The top of a welding table needs a support along its front edge, between two legs. Measure from the middle of its length, the underside of the top, and the legs' inner face, against which it bolts.

Each leg has three M6 holes: 502 mm out and 25 down, 532 out and 55 down, 502 out and 85 down. The legs' end flanges start 556 mm out. A partition behind it takes two M6, 21 mm left of the middle, 62 and 82 down. The top is held by two M8 at ±350, 29 mm behind the leg face. In that same line the top has 16 mm bores every 50 mm, starting at ±25, and M16 bolts and fixture pins must pass through them.

It carries up to 1.4 kN with the robot arm stretched forward. We need 300 a year.

An angle fits: a web against the legs and a flange under the top. It is laser-cut from 3 mm S235 and bent once.

The web is 98 mm high, which leaves 13 mm from the centre of the lowest leg hole to the edge. Suppose the whole 1.4 kN stood at mid-span: 1400 × 1004 / 4 = 351 N m. The web alone, with the partition's two holes cut out, then sees about 90 MPa. The flange adds to that strength.

The flange is 50 mm wide, so the line of bores at 29 mm has metal on both sides. It gets 22 holes of 18 mm under the top's bores, so bolts and pins go through without touching, and two of 9 mm for the M8 screws. At 1100 mm long, the rail stops 6 mm short of the legs' end flanges.

The model, in CadQuery:

```python
"""Front rail, drawn where it stands: x = 0 is the middle of its length, z = 898 the underside of the top, y = -329 the legs' inner face; +y points to the back."""

import cadquery as cq

CLEAR = {2.5: 2.9, 3: 3.4, 4: 4.5, 5: 5.5, 6: 6.6, 8: 9, 12: 13, 16: 17}
TOP = (1200, 750, 16)
TOP_Z = 914
GRID = 50
GRID_COUNT = (24, 15)
FRAME_X, FRAME_Y, FRAME_TOP = 560, 333, TOP_Z - TOP[2]
LEG_T = 4
SHEET, RAIL_H, RAIL_FLANGE = 3, 98, 50
INNER_X, INNER_Y = FRAME_X - LEG_T, FRAME_Y - LEG_T
DIVIDER_X = -38

SIDES = (-1, 1)

LEG_SCREWS = [(side * (FRAME_X - x), z) for side in SIDES
              for x, z in ((58, FRAME_TOP - 25), (28, FRAME_TOP - 55), (58, FRAME_TOP - 85))]
DIVIDER_SCREWS = [(DIVIDER_X + 17, z) for z in (FRAME_TOP - 62, FRAME_TOP - 82)]
TOP_SCREWS = [(x, 0) for x in (-7 * GRID, 7 * GRID)]

front = cq.Workplane("XZ", origin=(0, -INNER_Y, 0))
flange = cq.Workplane("XY", origin=(0, -6 * GRID, FRAME_TOP))

# folded sheet: flange on top, web at the front
rail = (
    cq.Workplane("YZ")
    .polyline([
        (RAIL_FLANGE - INNER_Y, FRAME_TOP),
        (-INNER_Y, FRAME_TOP),
        (-INNER_Y, FRAME_TOP - RAIL_H),
        (SHEET - INNER_Y, FRAME_TOP - RAIL_H),
        (SHEET - INNER_Y, FRAME_TOP - SHEET),
        (RAIL_FLANGE - INNER_Y, FRAME_TOP - SHEET),
    ])
    .close()
    .extrude(INNER_X - 6, both=True)
    .edges("<Y and >Z")
    .fillet(2 * SHEET)
    .edges(cq.selectors.NearestToPointSelector((0, SHEET - INNER_Y, FRAME_TOP - SHEET)))
    .fillet(SHEET)
)

# screws to the legs and the divider
rail = rail.copyWorkplane(front).pushPoints(LEG_SCREWS + DIVIDER_SCREWS).hole(CLEAR[6])

# screws to the top, and clearance under the row of table bores
rail = rail.copyWorkplane(flange).pushPoints(TOP_SCREWS).hole(CLEAR[8])
rail = rail.copyWorkplane(flange).rarray(GRID, GRID, GRID_COUNT[0] - 2, 1).hole(18)

result = rail
```
